- Holds the main switch and two copper bus bars of a drone above a plywood deck, at up to 50.4 V.
- Datum: z = 0 on the deck, y = 0 at the switch's inlet end, x = 0 on the centre line.
- Switch: body 44 × 44, from y 22 to 66, underside at z 3. Its inlet tab lies at z 10 and is screwed at y 7.
- Bars: 20 wide, 3 thick, underside at z 10. Plus from y 68 to 103, screw at y 93; minus from y 109 to 141, screws at y 116 and 134.
- Leads are soldered to the bars' long edges. No current passes a screw.
- All screws are 2.9 mm tapping screws. Two more come up through the deck at y 17 and 76.
- Free room: up to z 37, and to y 142.
- 100 a year.

The block has to insulate, hold six screws and keep two poles apart. Sintered PA12 does this in one piece, and the screws cut their own threads in it.

It is a bar 18 mm wide and 10 mm high, 1 mm narrower than the copper on each side, so the edges stay free for the leads. A recess 45 mm long takes the switch's body with 0.5 mm at each end and leaves a 3 mm strip under it that joins the two halves.

Between the poles stands a wall 3 mm thick. It rises 12 mm from the seat, 9 mm above the copper, so a loose lead end or a dropped tool is less likely to bridge the 6 mm gap. The wall is 26 mm wide, from the deck up, so that it stands 3 mm past the copper on each side. If it were only as wide as the bar, 18 mm, the copper would stand 1 mm past it on each side, just where the leads are soldered, and a tool or a loose strand could still join the poles there.

Pilot holes are 2.4 mm: 8 mm deep from above and 7 mm from below. They stand at different places along the bar, so none meets another.

CAD program (build123d, mm):

```python
"""Bus block, in the aircraft's coordinates: the brief's datum lies at x = 0, y = 604, z = 146."""

from build123d import *

PLY = 4
FLOOR_Z = 144
FLOOR_TOP = FLOOR_Z + PLY / 2
BUS_Z = 156
BUS_W = 20
SWITCH = (44, 44, 22)
SWITCH_Y = 648
SWITCH_TABS = (604, 682)
PLUS_BAR = (672, 707)
MINUS_BAR = (713, 745)
INLET_SCREW_Y, PLUS_SCREW_Y, MINUS_SCREW_Y, BLOCK_SCREW_Y = 611, (697,), (720, 738), (621, 680)
PILOT_HOLE = {2.2: 1.8, 2.9: 2.4}
MIN = (Align.CENTER, Align.CENTER, Align.MIN)


def brick(xs, ys, zs):
    return Solid.make_box(*(abs(b - a) for a, b in (xs, ys, zs)), Plane(origin=(min(xs), min(ys), min(zs))))


def about(middle, size):
    return middle - size / 2, middle + size / 2


def remove(*solids):
    add(list(solids), mode=Mode.SUBTRACT)


with BuildPart() as block:
    add(brick(about(0, BUS_W - 2), (SWITCH_TABS[0], MINUS_BAR[1]), (FLOOR_TOP, BUS_Z)))
    add(brick(about(0, BUS_W + 6), about((PLUS_BAR[1] + MINUS_BAR[0]) / 2, 3), (FLOOR_TOP, BUS_Z + 12)))  # barrier between the poles, past the copper's soldered edges
    remove(brick((-20, 20), about(SWITCH_Y, SWITCH[1] + 1), (FLOOR_TOP + 3, BUS_Z)))
    with Locations(*[(0, y, BUS_Z) for y in (INLET_SCREW_Y, *PLUS_SCREW_Y, *MINUS_SCREW_Y)]):
        Hole(PILOT_HOLE[2.9] / 2, 8)
    with Locations(*[(0, y, FLOOR_TOP) for y in BLOCK_SCREW_Y]):
        Cylinder(PILOT_HOLE[2.9] / 2, 7, align=MIN, mode=Mode.SUBTRACT)

result = block.part
```
